- The base on which a cart robot's tilting head stands, at the top of two upright posts.
- Datum: the point under the middle of the head's tilt axis. x to the rear, y to the right.
- Posts: 20 x 40 mm, centred at x = -18, y = ±80, each with M5 threads at y = ±70 and ±90.
- Two bearing cheeks stand on top, with M5 threads in their feet at x = ±10, y = -41 and -7.
- The tilt servo's bracket has holes for M4 at x = ±11, y = 58.
- The neck's shell has holes for M4 at (-50, 0) and (42, ±24).
- Head cables in a grommet for a 25 mm hole pass down near (-36, 28).
- Room inside the shoulder: 90 mm ahead, 70 mm behind, 145 mm to either side.
- Load: a 100 N shove on the head, 232 mm above the plate.
- Dry. 100 a year.

Everything here stands on one level, so a flat plate does the job and no bend is needed. I laser-cut it from 5 mm 5052 aluminium.

A sideways shove brings 100 × 0.232 = 23 N m. Suppose all of it crosses the plate at the cable hole, where 120 - 25 = 95 mm of width remains. The section modulus is 95 × 5² / 6 = 396 mm³ and the stress 58 MPa, well under this alloy's yield.

The thickness also serves the threads. The servo bracket and the neck's shell are screwed down from above, and nobody can hold a nut underneath once the plate is on its posts. Five M4 threads are therefore tapped straight into the plate. The posts and cheeks have their own threads, so they get 5.5 mm clearance holes.

The outline is 120 mm long at the middle and tapers to 24 mm at its ends, 204 mm across. This keeps it inside the shoulder and saves weight.

The model, in CadQuery:

```python
"""Neck plate. The brief's datum lies at x = -612, y = 0 here, and the plate's upper face on z = 0."""

import cadquery as cq

TILT_X = -612
PROFILE = 20
TOWER_POST_X = -630
TOWER_POST_Y = 80
CLEAR = {3: 3.4, 4: 4.5, 5: 5.5, 6: 6.6, 8: 9}  # ISO 273 clearance holes
HARNESS_GROMMET = (25, 20)
NECK_PLATE_T = 5
NECK_LUGS = {-1: (50, 7, 6, (0,)), 1: (42, 15, 14, (-24, 24))}  # front and rear foot: place, half length, y of the ribs, y of the screws
CHEEK_T = 10
CHEEK_Y = (-46, -2)
CHEEK_BOLTS = 10
SERVO_FOOT = (11, 58)
NECK_LEADS = (TILT_X - 36, 28)


def mirrored(half):
    """An outline from its half on the +y side."""
    return [*half, *((x, -y) for x, y in half[::-1])]


def pair(x, y, pitch):
    """Two places across y."""
    return [(x, y - pitch / 2), (x, y + pitch / 2)]


SIDES = (-1, 1)
TOWER_POST_BOLTS = [p for s in SIDES for p in pair(TOWER_POST_X, s * TOWER_POST_Y, PROFILE)]
CHEEK_SCREWS = [(TILT_X + u * CHEEK_BOLTS, y) for y in (CHEEK_Y[0] + CHEEK_T / 2, CHEEK_Y[1] - CHEEK_T / 2) for u in SIDES]
SERVO_FOOT_SCREWS = [(TILT_X + u * SERVO_FOOT[0], SERVO_FOOT[1]) for u in SIDES]
NECK_SCREWS = [(TILT_X + way * reach, y) for way, (reach, _, _, screws) in NECK_LUGS.items() for y in screws]

plate = (
    cq.Workplane("XY")
    .polyline(mirrored([(TILT_X + 60, 30), (TILT_X + 22, 68), (TOWER_POST_X + 12, 102), (TOWER_POST_X - 12, 102), (TILT_X - 60, 42)]))
    .close()
    .extrude(-NECK_PLATE_T)
    .edges("|Z exc (>X or >Y or <Y)")
    .fillet(10)
    .edges("|Z and (>X or >Y or <Y)")
    .fillet(6)
)
plate = plate.pushPoints(TOWER_POST_BOLTS + CHEEK_SCREWS).hole(CLEAR[5])
plate = plate.pushPoints(SERVO_FOOT_SCREWS + NECK_SCREWS).hole(4)
plate = plate.pushPoints([NECK_LEADS]).hole(HARNESS_GROMMET[0])

result = plate
```
